Requirements for a short swinging arm in the leg of a wooden walking toy:

- It joins a fixed pivot on the body to a moving elbow joint, 27 mm apart, and turns freely on both.
- Both pins are flat pieces of wood, 4.5 x 3 mm in section where the arm turns. Each leaves 3.4 mm between its shoulder and a head 7 mm wide that must keep the arm on.
- The board that the arm is cut from may vary by 0.2 mm either way.
- It swings about 42 degrees, 45 times a minute.
- The load runs along the arm, as push or pull. It is up to 56 N when the leg is blocked and the motor stalls; the pins then break.
- Rooms are dry. Dust and a little play do no harm.
- Eight a toy, 16,000 a year.

With pins at both ends and only push and pull between them, a plain flat bar is enough. It is laser-cut from 3 mm MDF. Even at 3.2 mm the board keeps 0.2 mm of end play between shoulder and head.

Both holes are round and 5.8 mm wide. The pin measures 5.4 mm across its corners, so it turns with 0.4 mm of play, while the 7 mm head still cannot pass. Wax in the holes keeps the friction down.

The bar is 12.5 mm wide with round ends, 39.5 mm long overall. Beside each hole 12.5 - 5.8 = 6.7 mm of width is left, so 56 N gives 56 / (6.7 x 3) = 2.8 MPa. That is low for MDF, and the pins will fail first. Both ends are alike and so are both faces, so the arm can't be fitted the wrong way round.

CAD program (build123d, mm):

```python
"""Lower rocker."""

from build123d import *

BOARD = 3  # the thinnest stock MDF
BOARD_TOL = 0.2  # MDF to 6 mm is sold this much over or under its thickness (EN 622-1)
BOARD_FIT = BOARD_TOL + 0.05  # a square hole for a glued pin is this much over the board's thickness; this arm has none
SLOT = BOARD + BOARD_FIT
LOWER_ROCKER = 27
LINK_W = 12.5
RUNNING_HOLE = 5.8  # 0.4 over the neck's diagonal


def board(outline, thickness=BOARD):
    """A piece cut from the board."""
    with BuildPart() as piece:
        extrude(outline.sketch, thickness / 2, both=True)
    return piece.part


length = LOWER_ROCKER
running = [0, LOWER_ROCKER]
square = []

with BuildSketch() as outline:
    with Locations((length / 2, 0)):
        SlotCenterToCenter(length, LINK_W)
    for x in running:
        with Locations((x, 0)):
            Circle(RUNNING_HOLE / 2, mode=Mode.SUBTRACT)
    for x in square:
        with Locations((x, 0)):
            Rectangle(SLOT, SLOT, mode=Mode.SUBTRACT)

result = board(outline)
```
